The emergency stop button on a robot's roof should be easy to hit but must not stand up where things catch on it. This part seats it lower. Heights are from the roof's top face.

- The roof is 3 mm plastic with a hole of 54.6 mm.
- The button has a 22 mm threaded body that reaches 28 mm below its seat, a 29 mm collar and a 32 mm head. The head's top is 23 mm above the seat.
- That top may stand at most 10 mm above the roof. Fingers must get round the head to pull it out again.
- A metal ceiling lies 59 mm down, and the cable needs 10 mm above it.
- Withstand a blow of 200 N on the button.
- Match the roof's colour; wiped daily.
- 200 a year.

The part is a round cup that hangs in the roof's hole by a flange. Its floor lies 16 mm below the roof, so the button's head stands 7 mm above it. The body then ends 44 mm down and leaves 15 mm for the cable.

The cup is 54 mm outside and 50 mm inside, which gives fingers 9 mm all round the head. The 62 mm flange, 1.2 mm thick, covers the gap and is glued to the roof. It also carries a blow straight into the roof, so the glue isn't loaded.

The floor is 2.5 mm thick with a 22.4 mm hole. At 200 N it bends between the collar and the wall: 200 × 10.5 / 157 / 1.04 = 13 MPa, which PA12 bears well.

At 200 a year a mould isn't worth making, so it is printed in nylon powder. The inner edges are rounded for wiping, and paint closes the rough surface.

The roof's colour is wrong inside the cup. From above, the 32 mm head hides the 29 mm collar, so the cup is the background of the red head, and IEC 60204-1 wants that yellow. So the inside is painted yellow, up to the outer edge of its rounded mouth, and only the flange matches the roof. A 52 mm disc covers the mouth while the flange is sprayed. Both colours go on before the cup is fitted.

The model, in OpenSCAD:

```openscad
// Stop well, painted yellow inside and in the roof's colour on its flange. z = 0 under its flange.

$fn = 180;

BOND = 0.1;
ROOF_TOP = 1219;
STOP_WELL_D = 54;
STOP_FLOOR = 1203;

r = STOP_WELL_D / 2;
floor_z = STOP_FLOOR - ROOF_TOP - BOND;

// Points of an arc about a centre, from one angle to another.
function arc(centre, radius, from, to, steps = 16) = [
    for (i = [0 : steps])
        let (a = from + (to - from) * i / steps)
            centre + radius * [cos(a), sin(a)]
];

// A profile of (radius, z) turned about the z axis.
module lathe(profile) {
    rotate_extrude() polygon(profile);
}

module well() {
    lathe(concat(
        [[11.2, floor_z - 2.5]],
        arc([r - 2, floor_z - 0.5], 2, -90, 0),
        [[r, 0], [r + 4, 0], [r + 4, 1.2]],
        arc([r - 1, 0.2], 1, 90, 180),
        arc([r - 4, floor_z + 2], 2, 0, -90),
        [[11.2, floor_z]]
    ));
}

well();
```
